Design the pin for a free hinge in a worn arm support. It passes through a fork 53 mm wide over its two lugs, which are bored 10 mm H7 and leave a gap of 38.8 mm. Between them an eye turns on two plain polymer bushes of 10 mm bore and 9 mm length, their middles 29.6 mm apart. The wearer swings the hinge by hand through up to 100°. At worst it carries a tilting moment of 51 N m across the pin together with 1,600 N across its middle. Sweat and indoor dust reach it, and a fitter must be able to take it out without a press. Each suit has four, so 120 are made a year.

Sweat rules out plain steel, and 303 stainless turns cleanly in one chucking from the tip, after which the head is faced. The shank is 9.95 mm, which gives the bushes 0.05 mm of play and lets the pin slide out by hand.

The worst lug reaction is 51 / 0.0459 + 800 = 1,910 N. It acts 8.15 mm from the middle of the bush, so the pin bends with 15.6 N m, or about 160 MPa. That is roughly two thirds of this steel's yield.

A head of 15 × 2.5 mm stops the pin on one lug. Beyond the other, a groove of 8 mm diameter and 1.05 mm width takes a DIN 6799 clip, which comes off with pliers. The groove begins 53.1 mm under the head, so the clip doesn't squeeze the fork. A 1.5 mm tail backs the groove, and its 0.5 mm chamfer leads the pin through the bushes.

The part in build123d (millimetres):

```python
"""Pivot pin."""

import math
from functools import cache
from build123d import *

JOURNAL_PLAY = 0.05
PIVOT_D, PIVOT_HEAD, PIVOT_GROOVE, PIVOT_TAIL = 10, (15, 2.5), (8, 1.05), 1.5
FORK_W = 53


def outline(corners, close=True):
    """A wire through (x, y) or (x, y, radius) corners."""
    spots, edges, ends = [Vector(*c[:2]) for c in corners], [], []
    for k, corner in enumerate(corners):
        here, radius = spots[k], corner[2] if len(corner) > 2 else 0
        if not radius:
            ends.append((here, None, here))
            continue
        back, on = (spots[k - 1] - here).normalized(), (spots[(k + 1) % len(spots)] - here).normalized()
        half = math.radians(back.get_angle(on)) / 2
        middle = here + (back + on).normalized() * (radius / math.sin(half) - radius)
        ends.append((here + back * (radius / math.tan(half)), middle, here + on * (radius / math.tan(half))))
    for k, (start, middle, end) in enumerate(ends):
        if middle is not None:
            edges.append(Edge.make_three_point_arc(start, middle, end))
        following = ends[(k + 1) % len(ends)][0]
        if (close or k < len(ends) - 1) and (following - end).length > 1e-6:
            edges.append(Edge.make_line(end, following))
    return Wire(edges)


def shape(corners):
    """The face inside such a wire, looking up."""
    face = Face(outline(corners))
    return face if face.normal_at().Z > 0 else -face


def turned(profile):
    """A body of revolution about z, from (radius, z) corners."""
    return Solid.revolve(Plane.XZ * shape(profile), 360, Axis.Z)


PIVOT_GRIP = FORK_W + 0.1
PIVOT_L = PIVOT_GRIP + PIVOT_GROOVE[1] + PIVOT_TAIL


@cache
def make_pivot_pin():
    r, (head_d, head_t), (groove_d, groove_w) = (PIVOT_D - JOURNAL_PLAY) / 2, PIVOT_HEAD, PIVOT_GROOVE  # groove for a DIN 6799 clip
    with BuildPart() as pin:
        add(turned([(0, head_t), (head_d / 2 - 0.6, head_t), (head_d / 2, head_t - 0.6), (head_d / 2, 0), (r, 0), (r, -PIVOT_GRIP), (groove_d / 2, -PIVOT_GRIP),
                    (groove_d / 2, -PIVOT_GRIP - groove_w), (r, -PIVOT_GRIP - groove_w), (r, 0.5 - PIVOT_L), (r - 0.5, -PIVOT_L), (0, -PIVOT_L)]))
    return pin.part


result = make_pivot_pin()
```
